The base carries a welding robot and holds its hollow axle still. Measure from the turning axis, z up from the underside, x forward. The floor plate has M16 threads at (240, 0) and (−210, ±260); at the rear two, 35 mm locating sleeves, pressed 12 mm into the base, slide 4 mm into the plate. The axle sits at z = 150 with a 70 mm spigot, 4 mm long, twelve M12 threads on a 110 mm circle, and cables through its bore. A 40 mm thick stop lever pivots at (−235, 0, 150) on a 20 × 50 mm shoulder screw with M16 thread. It swings 21° each way onto buffers 63 mm across, 25 mm high, with M10 studs, and must end on something solid. Stay below z = 155 within 153 mm of the axis, and below 205 elsewhere, where the frame turns. At the rear go a 300 × 130 mm connector panel, a 150 × 84 mm board and a battery, at IP54. Their cables come in through a sealed entry frame on two M5 screws 80 mm apart, with an M5 earth screw beside it. A hose clamp with an M6 stud stands on the roof at (−380, −90). Drives twist the base with 1,500 N m and tip it with 2,500; 400 a year.

Drum, feet, buffer posts and a closed bay in one piece call for a casting, and 400 a year suits sand moulds. Ductile iron takes the shock of the stop. The walls are 18 mm thick.

The three feet stand 520 mm apart, so the base cannot rock. Each is 450 mm from the line through the other two, so 2,500 N m lifts one foot with at most 2,500 / 0.45 = 5.6 kN.

The axle's screws come up from below through 38 mm of iron. Ribs run from the rear feet up to the drum.

Two posts carry the buffers. Beside each buffer is a machined land, 20 mm behind its face, where the lever stops on iron once the rubber is squeezed.

In the tail, a 14 mm bulkhead and a 12 mm floor shut the electronics off from the open cable way. The entry frame closes the bulkhead's 60 × 32 mm opening. Board and battery go in through a 268 × 102 mm window, which the panel covers.

The model, in build123d:

```python
"""Base."""

import functools
import math
from collections import namedtuple
from build123d import *

Pocket = namedtuple("Pocket", "name circles top floor fit cored island", defaults=(False, 0, 0))
Holes = namedtuple("Holes", "name kind d spots top depth through", defaults=(False,))
JigHole = namedtuple("JigHole", "at along kind d depth through sink", defaults=(False, 0))
STOCK = 3
DRAFT = 2
LEAD = 0.5  # lead-in chamfer
P7 = 0.04
PITCH = {3: 0.5, 4: 0.7, 5: 0.8, 6: 1, 8: 1.25, 10: 1.5, 12: 1.75, 16: 2, 27: 2}
CLEAR = {3: 3.4, 4: 4.5, 5: 5.5, 6: 6.6, 8: 9, 10: 11, 12: 13.5, 16: 18.5}
FEET = [(240, 0), (-210, 260), (-210, -260)]
FOOT_H, DRUM_R, DRUM_H, BASE_WALL = 48, 238, 135, 18
TAIL_X, TAIL_Y, TAIL_H, TAIL_SLANT = -446, 190, 175, 15
AXLE_Z, AXLE_SEAT_Z, AXLE_CIRCLE = 150, 112, 110
SLEEVE_D = 35
SLEEVE_IN_BASE = 12
PANEL_W = 300
PANEL_H = 130
PANEL_Z = 88
BULKHEAD_X, BAY_WALL = -278, 14  # bulkhead and floor shut the tail off as a bay for the boards
BUFFERS = {"Rod buffer": (40, 25, 8, 80), "Cheek buffer": (50, 25, 10, 95), "Lever buffer": (63, 25, 10, 95), "Stop buffer": (70, 45, 10, 90)}  # diameter, height, stud, Shore A
LEVER_PIVOT, LEVER_Z, LEVER_T, LEVER_SWING = (-235, 0), 150, 40, 21
LEVER = [(0, 0, 22), (118, -7, 4), (118, 7, 4)]
LEVER_STROKE = 20  # from the buffer's face to the iron of its post
LEVER_PIN, LEVER_PIN_L, LEVER_PLAY = 20, 50, 0.5  # ISO 7379
HUB_PILOT = 70


def polar(r, angle, about=(0, 0)):
    return (about[0] + r * math.cos(math.radians(angle)), about[1] + r * math.sin(math.radians(angle)))


def bolt_circle(d, count, first=0, about=(0, 0)):
    return [polar(d / 2, first + 360 * k / count, about) for k in range(count)]


def slope(angle):
    return math.tan(math.radians(angle))


def disc(d, at=(0, 0)):
    return [(*at, d / 2)]


def oblong(x0, x1, y0, y1, r):
    return [(x0 + r, y0 + r, r), (x1 - r, y0 + r, r), (x1 - r, y1 - r, r), (x0 + r, y1 - r, r)]


def grown(circles, by):
    return [(x, y, r + by) for x, y, r in circles]


def flipped(circles):
    """The same outline on the other side of the x axis."""
    return [(x, -y, *rest) for x, y, *rest in circles[::-1]]


def belt_arcs(circles):
    """A line drawn taut round circles (x, y, r), anticlockwise: each circle with the angles where it meets and leaves it."""
    leave = [math.degrees(math.atan2(b[1] - a[1], b[0] - a[0]) - math.acos((a[2] - b[2]) / math.dist(a[:2], b[:2]))) for a, b in zip(circles, circles[1:] + circles[:1])]
    return [(c, leave[k - 1], leave[k - 1] + (leave[k] - leave[k - 1]) % 360) for k, c in enumerate(circles)]


def belt(circles):
    with BuildSketch() as sketch:
        if len(circles) == 1:
            with Locations(circles[0][:2]):
                Circle(circles[0][2])
        else:
            arcs = [[polar(c[2], a, c) for a in (meet, (meet + leave) / 2, leave)] for c, meet, leave in belt_arcs(circles)]
            with BuildLine():
                for k, arc in enumerate(arcs):
                    Line(arcs[k - 1][2], arc[0])
                    ThreePointArc(*arc)
            make_face()
    return sketch.sketch


def rounded(corners):
    """A polygon of (x, y, corner radius)."""
    with BuildSketch() as sketch:
        Polygon(*[c[:2] for c in corners], align=None)
        for x, y, *r in corners:
            if r and r[0]:
                fillet(sketch.vertices().sort_by_distance((x, y, 0))[0], r[0])
    return sketch.sketch


def prism(plane, outline, z0, z1, taper=0, edge=0):
    """An outline (a sketch, or circles for a belt) extruded from level z0 to z1, drafted and rounded toward z1."""
    with BuildPart() as block:
        extrude(belt(outline) if isinstance(outline, list) else outline, amount=abs(z1 - z0), dir=(0, 0, 1), taper=taper)
        if edge:
            fillet(block.faces().sort_by(Axis.Z)[-1].edges(), edge)
    solid = block.solid() if z1 > z0 else block.solid().mirror(Plane.XY)
    return plane.offset(z0).location * solid


def pad(*sizes, **words):
    add(prism(*sizes, **words))


def cut(*sizes, **words):
    add(prism(*sizes, **words), mode=Mode.SUBTRACT)


def spun(corners, plane=Plane.XY):
    """A section of (radius, level, corner radius) revolved about the plane's z."""
    with BuildPart() as body:
        revolve(Plane.XZ * rounded(corners), Axis.Z)
    return plane.location * body.solid()


def rod(d, z0, z1, at=(0, 0), plane=Plane.XY):
    return plane.location * Solid.make_cylinder(d / 2, abs(z1 - z0), Plane((*at, min(z0, z1))))


def tap_drill(d):
    return round(d - PITCH[d] + 0.01, 1)


def drilled_depth(hole):
    """A blind hole is drilled deeper than it is tapped or reamed."""
    return hole.depth + (0 if hole.through or hole.kind == "drill" else 2 * PITCH[hole.d] if hole.kind == "tap" else 1)


def hole_shape(hole):
    r, deep = hole.d / 2, drilled_depth(hole)
    if deep == hole.depth:
        return rod(hole.d, 0, -deep)
    core = tap_drill(hole.d) / 2 if hole.kind == "tap" else r - 0.1
    return spun([(0, 0), (r, 0), (r, -hole.depth), (core, -hole.depth), (core, -deep), (0, -deep - core * slope(20))])


def pocket_shape(p):
    if p.fit and not p.island and len(p.circles) == 1:
        x, y, r = p.circles[0]
        return Pos(x, y) * spun([(0, p.top), (r + LEAD, p.top), (r, p.top - LEAD), (r, p.floor), (0, p.floor)])
    room = prism(Plane.XY, p.circles, p.floor, p.top)
    return room.cut(rod(p.island, p.floor, p.top, p.circles[0][:2])) if p.island else room


def machine(sides):
    """Takes the faces, bores and holes of each side off the part that is being built."""
    for plane, features in sides.values():
        for f in features:
            if isinstance(f, Pocket):
                add(plane.location * pocket_shape(f), mode=Mode.SUBTRACT, clean=False)
            else:
                hole = hole_shape(f)
                add([plane.location * Pos(x, y, f.top) * hole for x, y in f.spots], mode=Mode.SUBTRACT, clean=False)


def jig_drill(holes):
    for h in holes:
        place = Plane(h.at, z_dir=-Vector(h.along)).location
        add(place * hole_shape(h), mode=Mode.SUBTRACT, clean=False)
        if h.sink:
            add(place * spun([(0, 0), (h.sink / 2, 0), (0, -h.sink / 2)]), mode=Mode.SUBTRACT, clean=False)


def sync_mark(at, along, depth=2):
    """A dimple that lines up with its fellow across a joint in the calibration position."""
    return JigHole(at, along, "drill", 3, depth)


def under(plane):
    """The same plane, seen from its other side: y and the levels change sign."""
    return Plane(plane.origin, plane.x_dir, -plane.z_dir)


TOP, BOTTOM = Plane.XY, under(Plane.XY)
RIGHT = Plane.XZ
PANEL = Plane((TAIL_X + PANEL_Z * slope(TAIL_SLANT), 0, PANEL_Z), (0, -1, 0), (-1, 0, slope(TAIL_SLANT)))
PANEL_SCREWS = [(x * (PANEL_W / 2 - 8), y * (PANEL_H / 2 - 7)) for x in (-1, 0, 1) for y in (-1, 1)]
PANEL_WINDOW = oblong(16 - PANEL_W / 2, PANEL_W / 2 - 16, 14 - PANEL_H / 2, PANEL_H / 2 - 14, 12)
BULKHEAD = Plane((BULKHEAD_X, 0, PANEL_Z), (0, 0, 1), (-1, 0, 0))  # all that it carries faces the window; sketches are (height, y)
SMB_AT, SMB_SIZE = (0, -56), (84, 150)
SMB_HOLES = [(x * (SMB_SIZE[0] / 2 - 5), y * (SMB_SIZE[1] / 2 - 5)) for x in (-1, 1) for y in (-1, 1)]
BATTERY_AT, BATTERY_EARS = (0, 122), [(-36, 0), (36, 0)]
ENTRY_AT = (0, 45)
ENTRY_SCREWS = [(-40, 0), (40, 0)]
EARTH_AT = (32, 81)
HOSE_CLAMP = (-380, -90)
FIXTURE_HOLES = [polar(190, side * angle) for side in (-1, 1) for angle in (30, 90, 130)]  # plugged after milling
LEVER_SIDE = LEVER_SWING + belt_arcs(LEVER)[0][1] % 360 - 90  # the way of the lever's side as it meets a buffer
POST_ALONG, POST_TOP = 60, 198


def beside_lever(along, behind):
    """A spot along the swung lever's left side, behind the seat of its buffer."""
    return polar(LEVER[0][2] + BUFFERS["Lever buffer"][1] + behind, LEVER_SIDE + 90, polar(POST_ALONG + along, LEVER_SIDE, LEVER_PIVOT))


POST = [(*beside_lever(along, behind), 8) for along, behind in ((-24, -1), (44, -1), (36, 28), (-18, 28))]
POST_FACE = [(*beside_lever(along, -11), 11) for along in (-32, 32)]
POST_LAND = [(*beside_lever(along, LEVER_STROKE - BUFFERS["Lever buffer"][1] - 11), 11) for along in (36, 52)]
POST_SEATS = [Plane((x, side * y, LEVER_Z + LEVER_T / 2), z_dir=(*polar(1, side * (LEVER_SIDE - 90)), 0)) for x, y in [beside_lever(0, 0)] for side in (-1, 1)]
BASE_SIDES = {
    "underside": (BOTTOM, [
        *[Pocket("foot", disc(80, p), STOCK, 0) for p in FEET],
        *[Pocket("guide sleeve seat", disc(SLEEVE_D - P7, p), 0, -SLEEVE_IN_BASE, fit=True, cored=18) for p in FEET[1:]],
        Pocket("seat of the axle screws", disc(150), STOCK - AXLE_SEAT_Z, -AXLE_SEAT_Z, cored=50)]),
    "top": (TOP, [
        Pocket("axle face", disc(200), AXLE_Z + STOCK, AXLE_Z, cored=50),
        Pocket("axle pilot", disc(HUB_PILOT), AXLE_Z, AXLE_Z - 5, fit=True, cored=50),
        Holes("axle screws", "drill", CLEAR[12], bolt_circle(AXLE_CIRCLE, 12), AXLE_Z, AXLE_Z - AXLE_SEAT_Z, True),
        *[Pocket("bolt seat", disc(36, p), FOOT_H + STOCK + 2, FOOT_H, cored=18) for p in FEET],
        Pocket("lever seat", disc(56, LEVER_PIVOT), LEVER_Z + 12, LEVER_Z),
        Pocket("pin seat", disc(LEVER_PIN, LEVER_PIVOT), LEVER_Z, LEVER_Z + LEVER_T + LEVER_PLAY - LEVER_PIN_L, fit=True),
        *[Pocket("buffer seat", face, POST_TOP, DRUM_H + 1) for face in (POST_FACE, flipped(POST_FACE))],
        *[Pocket("stop land", face, POST_TOP, LEVER_Z - 5) for face in (POST_LAND, flipped(POST_LAND))]]),
}
BASE_JIG = [
    *[JigHole((*p, -STOCK), (0, 0, 1), "drill", CLEAR[16], FOOT_H + 2 * STOCK, True) for p in FEET],
    *[JigHole(PANEL.from_local_coords(p), -PANEL.z_dir, "tap", 5, 11) for p in PANEL_SCREWS],
    *[JigHole(BULKHEAD.from_local_coords((at[0] + x, at[1] + y)), (1, 0, 0), "tap", d, 9)
      for d, at, spots in ((3, SMB_AT, SMB_HOLES), (3, BATTERY_AT, BATTERY_EARS), (5, ENTRY_AT, ENTRY_SCREWS), (5, EARTH_AT, [(0, 0)])) for x, y in spots],
    *[JigHole((*p, DRUM_H), (0, 0, -1), "tap", 8, BASE_WALL, True) for p in FIXTURE_HOLES],
    JigHole((*LEVER_PIVOT, LEVER_Z + STOCK), (0, 0, -1), "tap", 16, 38, True),
    *[JigHole(seat.offset(-36).origin, seat.z_dir, "tap", 10, 45, True) for seat in POST_SEATS],
    sync_mark((156, 0, DRUM_H), (0, 0, -1)),
    JigHole((*HOSE_CLAMP, TAIL_H), (0, 0, -1), "tap", 6, BASE_WALL, True)]


def base_hull(wall):
    """Drum and tail, or with a wall the room under them."""
    drum = [(0, 0, DRUM_R), (-232, 172, 42), (-232, -172, 42)]
    rear, roof = TAIL_X + wall / math.cos(math.radians(TAIL_SLANT)), TAIL_H - wall
    side = rounded([(rear, 0), (-200, 0), (-215, DRUM_H - wall - 12), (-285 - wall / 3, roof, 15), (rear + roof * slope(TAIL_SLANT), roof, 10 - wall / 4)])
    with BuildPart() as hull:
        pad(TOP, grown(oblong(TAIL_X - 60, -150, -TAIL_Y, TAIL_Y, 40), -wall), 2, TAIL_H + 5, taper=4)
        add(prism(RIGHT, side, -TAIL_Y, TAIL_Y), mode=Mode.INTERSECT)
        fillet([e for e in hull.edges() if abs(e.center().Y) > 100 and e.center().Z > 5 and e.center().X < -225], 8 - wall / 4)
        pad(TOP, grown(drum, -wall), 2, DRUM_H - wall, taper=3, edge=12 - wall / 2)
    return hull.part


def base_room():
    with BuildPart() as room:
        add(base_hull(BASE_WALL))
        cut(TOP, disc(136, FEET[0]), DRUM_H, 0, taper=6)
        cut(TOP, disc(170), DRUM_H - 10, AXLE_SEAT_Z - STOCK, taper=40)
        pad(TOP, disc(62), AXLE_SEAT_Z - 5, AXLE_Z + 20, taper=3)
        pad(PANEL, PANEL_WINDOW, -BASE_WALL - 1, 0)
        cut(RIGHT, rounded([(TAIL_X, 0), (BULKHEAD_X + BAY_WALL, 0), (BULKHEAD_X + BAY_WALL, TAIL_H), (BULKHEAD_X, TAIL_H), (BULKHEAD_X, BAY_WALL, 5), (TAIL_X, BAY_WALL)]), -TAIL_Y, TAIL_Y)
        pad(BULKHEAD, oblong(-30, 30, ENTRY_AT[1] - 16, ENTRY_AT[1] + 16, 8), 1, -BAY_WALL - 1)
    return room.part


@functools.cache
def base_casting():
    rear_foot = [(-225, 195, 30), (-20, 205, 28), (*FEET[1], 40)]
    gusset = [(-143, 211, 57), (-45, 188, 47)]
    with BuildPart() as base:
        add(base_hull(0))
        pad(TOP, [(*FEET[0], 37), (195, 38, 32), (195, -38, 32)], 2, FOOT_H + STOCK, taper=3, edge=4)
        for foot, rib in ((rear_foot, gusset), (flipped(rear_foot), flipped(gusset))):
            pad(TOP, foot, 2, FOOT_H + STOCK, taper=3, edge=4)
            pad(TOP, rib, FOOT_H, DRUM_H - 18, taper=31)
        cut(TOP, disc(96, FEET[0]), DRUM_H + 2, FOOT_H + STOCK, taper=16, edge=3)
        for p in FEET:
            pad(TOP, disc(66, p), 2, -STOCK, taper=10)
        pad(TOP, disc(260), DRUM_H - 1, AXLE_Z + STOCK, taper=62)
        pad(TOP, disc(294), DRUM_H - 1, DRUM_H + 4, taper=40)
        pad(TOP, disc(52, LEVER_PIVOT), DRUM_H - 1, LEVER_Z + STOCK, taper=8)
        for post in (POST, flipped(POST)):
            pad(TOP, post, DRUM_H - 1, POST_TOP, taper=DRAFT, edge=4)
        add(base_room(), mode=Mode.SUBTRACT)
    return base.part


with BuildPart() as base:
    add(base_casting())
    machine(BASE_SIDES)
    jig_drill(BASE_JIG)

result = base.part
```
